Two hand cranks, one 156 mm above the other, turn in this front wall of a switch drive. Zero is the lower crank's axis, on the wall's outer face. The crank journals are 21.9 mm across. Each crank has a 14 mm pin at 40 mm radius that passes into the wall and must stop after 106° of travel, centred on the horizontal to the right. A spring of 32 mm diameter and 6.3 mm wire pulls on each crank, 32 mm behind the face, from an anchor about 130 mm to the left; one pulls with up to 1,690 N while the other holds 1,020 N. A rear wall begins 65 mm behind the face; beside the cranks, its left edge is 126 mm left of zero. M8 bolts through spacers join both at (-156, -163) and (72, 241). A wiring harness is tied on. Make 1,200 a year.

Laser-cut holes and two bends let a 5 mm steel plate be bearing, stop, spring anchor and prop at once. The journal holes are reamed to 22 mm, and the plate is zinc plated.

Arc slots, 14.4 mm wide, let the pins travel; their ends are the stops, so no separate stop pieces need setting. The left edge is folded back as a flange, 216 mm high. Each spring hooks through two windows round a bridge 8 mm wide. The stronger pull acts 30 mm from an end of the flange and bends only some 60 mm of its height: 1,690 N × 29.5 mm over a section modulus of 60 × 5² / 6 = 250 mm³ is 199 MPa, under the 235 MPa at which mild steel S235 yields.

The two spacers stand in opposite corners, and the flange props the walls apart on the left between them. The springs' anchor sets its place, and straight back it would pass 8 mm to the left of the rear wall's edge. So a tab of it, 80 mm high, is bent to the right and lies on that wall, which it overlaps by 16 mm. The tab stands between the springs, out of their way when this wall is put on. Above and below it the flange ends 50 mm behind the face, short of the tab's bend, which thus needs no relief cuts. Two small slots take a cable tie.

The part in CadQuery (millimetres):

```python
"""Switch front plate. The ends of its arc slots stop the cranks; its left flange anchors both springs and props the rear wall.
The origin lies on the outer face, 77 mm below the lower crank's axis; y points to the rear wall."""

import math
import cadquery as cq

CLEAR = {5: 5.5, 6: 6.6, 8: 9, 10: 11}
ISOLATE_PORT = (68, 1023)
EARTH_PORT = (68, 867)
RAIL_Z = (704, 1108, 1352)
PIVOT = (68, 790)
PLATE_T = 5
CAGE = 60
REAR = PLATE_T + CAGE
SWITCH_TIES = [(-30, 945)]


def polar(r, angle, about=(0, 0)):
    return about[0] + r * math.cos(math.radians(angle)), about[1] + r * math.sin(math.radians(angle))


CRANK_R = 40
STEP = 32
CRANK_PIN_D = 14
TURN, PORTS_APART = math.degrees(math.asin(STEP / CRANK_R)), ISOLATE_PORT[1] - EARTH_PORT[1]
SWITCH_PILLARS = [(-88, RAIL_Z[0]), (140, RAIL_Z[1])]
TOGGLE_EAR_U = -66
TOGGLE_DEPTH = 32
CRANK_JOURNALS = (22, 16)
COIL_OUTER, COIL_WIRE = 32, 6.3
BRIDGE = 8  # of a plate's ear
FLANGE_END = REAR - 3 * PLATE_T  # short of the tab's bend
TAB_H, TAB_REACH = 80, 24  # the reach is from the flange's inner face, past the rear wall's edge


def arc_slot(plate, port, turn, width):
    """Cuts a round-ended slot along the crank pin's path, to this angle either way."""
    r = width / 2
    inner, outer = CRANK_R - r, CRANK_R + r
    return (
        plate.moveTo(*polar(outer, -turn, port))
        .threePointArc(polar(outer, 0, port), polar(outer, turn, port))
        .threePointArc(polar(r, turn + 90, polar(CRANK_R, turn, port)), polar(inner, turn, port))
        .threePointArc(polar(inner, 0, port), polar(inner, -turn, port))
        .threePointArc(polar(r, -turn - 90, polar(CRANK_R, -turn, port)), polar(outer, -turn, port))
        .close()
        .cutBlind(-PLATE_T)
    )


# Sketches on it are in (u, z), where EARTH_PORT is the lower crank's axis and PIVOT the origin; a negative amount extrudes backward.
about_pivot = cq.Workplane("XZ", origin=(-PIVOT[0], 0, -PIVOT[1]))

left = TOGGLE_EAR_U + PLATE_T + 3
plate = (
    about_pivot.polyline([
        (left, 1064), (74, 1064), (118, 1100), (118, 1128), (162, 1128), (162, 1080), (130, 1000),
        (130, 783), (14, 783), (-30, 688), (-104, 688), (-104, 722), (left, 770),
    ])
    .close()
    .extrude(-PLATE_T)
    .edges("|Y")
    .fillet(6)
    .pushPoints(SWITCH_PILLARS)
    .circle(CLEAR[8] / 2)
    .cutBlind(-PLATE_T)
    .pushPoints([ISOLATE_PORT, EARTH_PORT])
    .circle(CRANK_JOURNALS[0] / 2)
    .cutBlind(-PLATE_T)
)

tie_slots = (
    about_pivot.pushPoints([(u + s * 7, z) for u, z in SWITCH_TIES for s in (-1, 1)])
    .rect(6, 12)
    .extrude(-PLATE_T)
    .edges("|Y")
    .fillet(2.5)
)
plate = plate.cut(tie_slots)

for port in (ISOLATE_PORT, EARTH_PORT):
    plate = arc_slot(plate, port, TURN - 0.25, CRANK_PIN_D + 0.4)

# The left flange, bent at the inside radius PLATE_T
ear = TOGGLE_EAR_U - PIVOT[0]
flange = (
    cq.Workplane("XY", origin=(0, 0, EARTH_PORT[1] - PIVOT[1] - 30))
    .moveTo(ear + 12, 0)
    .lineTo(ear + PLATE_T, 0)
    .tangentArcPoint((ear - PLATE_T, 2 * PLATE_T), relative=False)
    .lineTo(ear - PLATE_T, FLANGE_END)
    .lineTo(ear, FLANGE_END)
    .lineTo(ear, 2 * PLATE_T)
    .tangentArcPoint((ear + PLATE_T, PLATE_T), relative=False)
    .lineTo(ear + 12, PLATE_T)
    .close()
    .extrude(PORTS_APART + 60)
)

# The flange's tab, bent at the same radius; it lies on the rear wall, midway between the springs.
tab = (
    cq.Workplane("XY", origin=(0, 0, (ISOLATE_PORT[1] + EARTH_PORT[1] - TAB_H) / 2 - PIVOT[1]))
    .moveTo(ear - PLATE_T, FLANGE_END - 1)
    .lineTo(ear - PLATE_T, REAR - 2 * PLATE_T)
    .tangentArcPoint((ear + PLATE_T, REAR), relative=False)
    .lineTo(ear + TAB_REACH, REAR)
    .lineTo(ear + TAB_REACH, REAR - PLATE_T)
    .lineTo(ear + PLATE_T, REAR - PLATE_T)
    .tangentArcPoint((ear, REAR - 2 * PLATE_T), relative=False)
    .lineTo(ear, FLANGE_END - 1)
    .close()
    .extrude(TAB_H)
)

# The spring's hook goes through both, round the bridge between them.
hook_windows = (
    cq.Workplane("YZ", origin=(ear, 0, -PIVOT[1]))
    .pushPoints([
        (TOGGLE_DEPTH, port[1] + s * (COIL_OUTER + BRIDGE) / 4)
        for port in (ISOLATE_PORT, EARTH_PORT)
        for s in (-1, 1)
    ])
    .rect(COIL_WIRE + 2, (COIL_OUTER - BRIDGE) / 2)
    .extrude(-PLATE_T)
    .edges("|X")
    .fillet(1)
)

result = plate.union(flange).union(tab).cut(hook_windows)
```
